Staff change a robot's battery from above, through the box that this part closes. From the underside of the box's floor and its front edge, in mm: the box is 264 long with end walls 80 high, and has side lips 186.8 apart over their outsides, with M3 nuts 11 up at 30 and 234 from the front. The battery's top is at 78.5, and two foam pads, 14 wide and 3 thick, at 108 and 204 from the front, must press it down. The tower stands 17 ahead. The battery warms while it charges, so air has to pass, but fingers must stay out. We need 50 a year.

Lifting straight off past the tower means no hinge and no front flange. The lid is a plain U of 1.5 mm 5052, 190 mm wide, 82 mm high and 264 mm long, laser-cut, bent twice and powder coated.

Its underside is at 80.5 mm, 2 mm above the battery, so the 3 mm pads are squeezed by a third. The sides are 187 mm apart inside and just spring over the lips. Four M3 screws hold them, through 4 mm holes that forgive the bends' scatter.

Warm air leaves through 75 holes of 6 mm in the top, about 2,100 mm² in all, too small for a finger. Twelve slots of 46 × 4 mm in the sides add as much again. The holes stand in rows 24 mm apart, and each pad lies between two rows and blocks none. The price is that a spilt drink can get in from above.

The model, in CadQuery:

```python
"""Box lid. z = 0 is the underside of the box's floor, and y = 0 lies 60 behind the box's front edge; +y runs to the back.
Slots and screws are listed by their height above the ground, where the box's floor is at BOX_Z."""

import cadquery as cq

BOX_W, BOX_FRONT, BOX_BACK, BOX_Z, BOX_H, BOX_T = 190, -60, 204, 246, 82, 1.5
LID_HOLE = 4
LID_SCREWS = [(y, BOX_Z + 11) for y in (-30, 174)]
VENT_D = 6
VENTS = [(20 * (i - 3.5 + row % 2 / 2), BOX_FRONT + 24 + 24 * row) for row in range(10) for i in range(8 - row % 2)]
GILL_W, GILL_L, GILLS = 4, 46, [(152 + 8 * k, BOX_Z + 48) for k in range(6)]


def block(width, height, radius):
    """A block as long as the box, with its two long top edges rounded."""
    return (
        cq.Workplane("XY", origin=(0, BOX_FRONT, 0))
        .box(width, BOX_BACK - BOX_FRONT, height, centered=(True, False, False))
        .edges("|Y and >Z")
        .fillet(radius)
    )


# A U of sheet, open downward, bent at a radius of one thickness.
lid = block(BOX_W, BOX_H, 2 * BOX_T).cut(block(BOX_W - 2 * BOX_T, BOX_H - BOX_T, BOX_T))

vents = cq.Workplane("XY").pushPoints(VENTS).circle(VENT_D / 2).extrude(BOX_H)
gills = (
    cq.Workplane("YZ")
    .pushPoints([(y, z - BOX_Z) for y, z in GILLS])
    .slot2D(GILL_L, GILL_W, 90)
    .extrude(BOX_W, both=True)
)
screws = (
    cq.Workplane("YZ")
    .pushPoints([(y, z - BOX_Z) for y, z in LID_SCREWS])
    .circle(LID_HOLE / 2)
    .extrude(BOX_W, both=True)
)

result = lid.cut(vents).cut(gills).cut(screws)
```
